- Carries the pilot's camera behind the front window of a drone's cover.
- Datum: midway between two M3 screw positions in the floor plate, 26 mm apart across the craft, on the plate's upper face.
- The camera's flat base has two M3 threads, also 26 mm apart. They lie 83 mm forward of the datum and 47 mm above it.
- The camera is 28 deep, 68 wide and 34 high, and weighs about 60 g.
- From 32 mm forward of the datum, the floor rises at 30°.
- The floor screws are driven from above with the camera already fitted.
- Landing shocks reach three times gravity. The air is damp.
- 300 a year.

The camera has to sit over a floor that rises beneath it, so the bracket stands on the flat part behind and reaches forward. A Z-shaped strip does this with two bends: foot to the rear, upright, shelf to the front. The foot's screws stay open from above.

I cut it from 2 mm 5052 sheet, which bends well at an inside radius of 2 mm, and anodise it. The strip is 40 mm wide, which leaves 5.3 mm beside each 3.4 mm hole.

The upright's middle stands 20 mm forward of the datum, before the floor starts to rise. At its tip the shelf still clears the slope by about 10 mm.

Strength is no issue. At three times gravity the camera weighs 1.8 N; over 83 mm, that gives about 7 MPa across the foot's holes.

The part in CadQuery (millimetres):

```python
"""Camera bracket. The brief's datum lies at (-156, 0, 0); forward is -x and up is +z."""

import cadquery as cq

CLEAR = {3: 3.4, 4: 4.5, 5: 5.5}  # clearance holes, ISO 273 medium
ARM_Z = 386
PLATE_T = 2
CLAMP_H = 20
DECK_Z = ARM_Z + CLAMP_H + PLATE_T
WINDOW_Z = 472
CAMERA = (28, 68, 34)
CAMERA_X = -253
BRACKET_W, BRACKET_T, BRACKET_FOOT, BRACKET_WEB_X, BRACKET_SCREWS = 40, 2, -146, -176, 26
BRACKET_SHELF, BRACKET_TIP = WINDOW_Z - CAMERA[2] / 2 - DECK_Z - BRACKET_T / 2, CAMERA_X + 4
BRACKET_SCREW_X = (-156, CAMERA_X + CAMERA[0] / 2)

BRACKET_HOLES = [(x, s * BRACKET_SCREWS / 2) for x in BRACKET_SCREW_X for s in (1, -1)]

# faces of the web and of the shelf
front, back = BRACKET_WEB_X - BRACKET_T / 2, BRACKET_WEB_X + BRACKET_T / 2
under, top = BRACKET_SHELF - BRACKET_T / 2, BRACKET_SHELF + BRACKET_T / 2


def corner(x, z):
    """Selects the edge across the strip at (x, z)."""
    return cq.selectors.NearestToPointSelector((x, 0, z))


# A strip bent at right angles; the inner radius is one thickness.
bracket = (
    cq.Workplane("XZ")
    .polyline([
        (BRACKET_FOOT, 0),
        (front, 0),
        (front, under),
        (BRACKET_TIP, under),
        (BRACKET_TIP, top),
        (back, top),
        (back, BRACKET_T),
        (BRACKET_FOOT, BRACKET_T),
    ])
    .close()
    .extrude(BRACKET_W / 2, both=True)
    .edges(corner(front, 0) + corner(back, top))
    .fillet(2 * BRACKET_T)
    .edges(corner(back, BRACKET_T) + corner(front, under))
    .fillet(BRACKET_T)
)

screws = cq.Workplane("XY").pushPoints(BRACKET_HOLES).circle(CLEAR[3] / 2).extrude(top + BRACKET_T)

result = bracket.cut(screws)
```
